A table-mounted robot arm stands on a hollow round foot. This part closes the foot from below and carries the point where the protective earth wire is connected.

- Datum: the foot's underside, which lies on the table. The cover's recess is 120.6 mm across and 3.5 deep; above it the foot is open, 100 across.
- Four M3 threads, 8 deep, in the recess floor on a 112 circle, at 22.5°, 112.5°, 202.5° and 292.5°.
- A foam seal lies in a step of that floor, between 100 and 107 across, and needs a flat face to press on.
- An M4 press-in earth stud stands 30 from the centre, at 270°. The cover must conduct.
- Nothing may reach the table's face.
- IP54; 4,000 a year.

The recess is only 3.5 mm deep and has to hold both plate and screw heads. A 1.5 mm sheet leaves 2.0 mm below it, and an M3 button head takes 1.65, so 0.35 mm stays free over the table.

5052 aluminium conducts, resists damp and takes the pressed stud in a plain 4 mm hole. The disc is 120 mm across, 0.3 mm clear all round, so the screws place it and not its edge. Their holes are 3.4 mm.

With no bends and no formed features, the whole part is one laser-cut outline. It stays flat, which the foam needs. The disc covers the seal's step and bears on the recess floor outside it, so the screws pull metal on metal and can't crush the foam.

CAD program (CadQuery, mm):

```python
"""Foot cover. z = 0 is its underside, 2 mm above the table; z points up into the foot."""

import math
import cadquery as cq

CLEARANCE = {2: 2.4, 2.5: 2.9, 3: 3.4, 4: 4.5, 5: 5.5, 6: 6.6, 8: 8.5}
COVER_R = 60
COVER_T = 1.5
COVER_CIRCLE = 56
COVER_ANGLES = (22.5, 112.5, 202.5, 292.5)
EARTH_AT = (0, -30)
EARTH_D = 4


def polar(radius, angle):
    return radius * math.cos(math.radians(angle)), radius * math.sin(math.radians(angle))


cover = (
    cq.Workplane("XY")
    .circle(COVER_R)
    .pushPoints([polar(COVER_CIRCLE, angle) for angle in COVER_ANGLES])
    .circle(CLEARANCE[3] / 2)
    .pushPoints([EARTH_AT])
    .circle(EARTH_D / 2)
    .extrude(COVER_T)
)

result = cover
```
